Needed: 10,000 pinions a year for the second mesh of a tiny servo gearbox. The pinion turns freely in grease on a hardened 1.985 mm pin, at up to 7,500 rpm while the pin follows at 780. Heights are from the bronze thrust face under it. A steel thrust face lies above at 3.3 mm, where the pin has a 0.25 mm root fillet; it is one with the pin, and the two can rise 0.09 mm. A 36-tooth wheel is pressed on from 0.5 to 1.5 mm and brings 36 mN m. Its hole is toothed to match the pinion, 3.98 mm across the tips and 3.3 mm across the core. The pinion drives a 33-tooth wheel, module 0.3, 20°, shift -0.45, at 6.75 mm centres, from 1.8 to 3.0 mm. Its foot turns in a recess 4.3 mm across and 0.3 mm deep. On the other side, 8.2 mm away, a 12.5 mm wheel turns from 3.3 mm up. The maker can't finish hardened bores under 3 mm.

A hardened bore is ruled out, so the pinion is turned, reamed and hobbed from 42CrMo4 that is already quenched and tempered, and its bore keeps its size. The tooth load is 36 / 1.8 = 20 N.

The centres give 12 teeth, shifted +0.45 to match the wheel. The lower 1.47 mm is turned down to 4.0 mm. That forms a toothed seat with a shoulder for the pressed wheel, and it clears the 4.3 mm recess.

The bore is reamed to 2.01 mm, 0.01 mm over the usual size, because pressing the wheel on closes it slightly. Its top is countersunk 0.25 mm a side over the pin's fillet. The length of 3.24 mm leaves 0.06 mm of end float, or 0.15 mm when the pin rises.

The full teeth are 4.4 mm across and reach under the 12.5 mm wheel. Their top 0.5 mm is therefore bevelled, which leaves 0.35 mm there, or 0.23 mm with pin and pinion at their highest, at the cost of about 0.2 mm of full-depth mesh.

CAD program (CadQuery, mm):

```python
"""First pinion, with the wheel's seat down. Z = 0 is its lower end, drawn 0.03 above the bronze thrust face.

The heights FIRST_Z, OUTPUT_WHEEL_Z and NEST_Z count from the servo's underside, where that thrust face is at 17.5.
"""

import math
import cadquery as cq

PRESSURE_ANGLE, BACKLASH = 20.0, 0.01  # each gear's teeth are this much thinner


class Gear:
    def __init__(self, module, teeth, shift, addendum=1.0, backlash=BACKLASH):
        self.module = module
        self.teeth = teeth
        self.shift = shift
        self.addendum = addendum
        self.backlash = backlash


FIRST_PINION = Gear(0.3, 12, 0.45, 0.9)


def tip_d(gear):
    return gear.module * (gear.teeth + 2 * gear.shift + 2 * gear.addendum)


def root_d(gear):
    return gear.module * (gear.teeth + 2 * gear.shift - 2.5)


FIRST_Z = 18.0
OUTPUT_WHEEL_Z = 20.8
FIRST_FACE = 1.0
END_PLAY = 0.03
FIRST_STUB = 4.0
TOOTH_BEVEL = 0.12  # the teeth fall back from each thrust face, so that only its plain ring bears
FIRST_BEVEL = 0.5  # the first pinion's teeth fall back further at the top, where they pass under the output wheel's
PIN_HOLE = 2.0
BORE_CLOSURE = 0.01  # the first pinion is reamed this much over, as its bore closes when the wheel is pressed on
FIRST_BORE = PIN_HOLE + BORE_CLOSURE
LONG_PIN_FILLET = 0.25
COLLAR_T = 0.2
NEST_Z = 17.3


def polar(r, angle):
    return r * math.cos(angle), r * math.sin(angle)


def half_tooth(gear, r):
    """Half the angle that an involute tooth takes at radius r."""
    pressure = math.radians(PRESSURE_ANGLE)
    at_r = math.acos(min(gear.module * gear.teeth / 2 * math.cos(pressure) / r, 1))
    thickness = gear.module * (math.pi / 2 + 2 * gear.shift * math.tan(pressure)) - gear.backlash
    return thickness / (gear.module * gear.teeth) + math.tan(pressure) - pressure - math.tan(at_r) + at_r


def teeth(gear):
    """A spur gear's outline with rounded roots, and a tooth on +X."""
    root, tip = root_d(gear) / 2, tip_d(gear) / 2
    start = max(root + 0.4 * gear.module, gear.module * gear.teeth / 2 * math.cos(math.radians(PRESSURE_ANGLE)))
    flank = [(r, half_tooth(gear, r)) for r in (start + (tip - start) * k / 5 for k in range(6))]
    pitch, foot = 2 * math.pi / gear.teeth, half_tooth(gear, start)
    outline = cq.Workplane("XY").moveTo(*polar(start, -foot))
    for k in range(gear.teeth):
        middle = pitch * k
        outline = (
            outline.spline([polar(r, middle - half) for r, half in flank[1:]], includeCurrent=True)
            .threePointArc(polar(tip, middle), polar(tip, middle + flank[-1][1]))
            .spline([polar(r, middle + half) for r, half in flank[-2::-1]], includeCurrent=True)
            .threePointArc(polar(root, middle + pitch / 2), polar(start, middle + pitch - foot))
        )
    return outline.close()


def pinion_rim(gear, stub, low, step, high, stub_below, top_bevel=TOOTH_BEVEL):
    """A pinion's outside from its lower thrust face to its upper one, as (radius, height); the stub ends at the step."""
    land, tip, small = root_d(gear) / 2 - END_PLAY, tip_d(gear) / 2, stub / 2
    under, over = (small, tip) if stub_below else (tip, small)
    return [(land, low), (under, low + TOOTH_BEVEL), (under, step), (over, step), (over, high - top_bevel), (land, high)]


FIRST_PINION_Z, FIRST_TOP = NEST_Z + COLLAR_T + END_PLAY, OUTPUT_WHEEL_Z - END_PLAY
FIRST_RIM = pinion_rim(FIRST_PINION, FIRST_STUB, 0, FIRST_Z + FIRST_FACE - FIRST_PINION_Z, FIRST_TOP - FIRST_PINION_Z, True, FIRST_BEVEL)

length = FIRST_RIM[-1][1]
result = (
    cq.Workplane("XZ")
    .polyline([(0, 0), *FIRST_RIM, (0, length)])
    .close()
    .revolve(360, (0, 0, 0), (0, 1, 0))
    .intersect(teeth(FIRST_PINION).extrude(length))
    .faces(">Z")
    .workplane(origin=(0, 0, length))
    .cskHole(FIRST_BORE, FIRST_BORE + 2 * LONG_PIN_FILLET, 90)
)
```
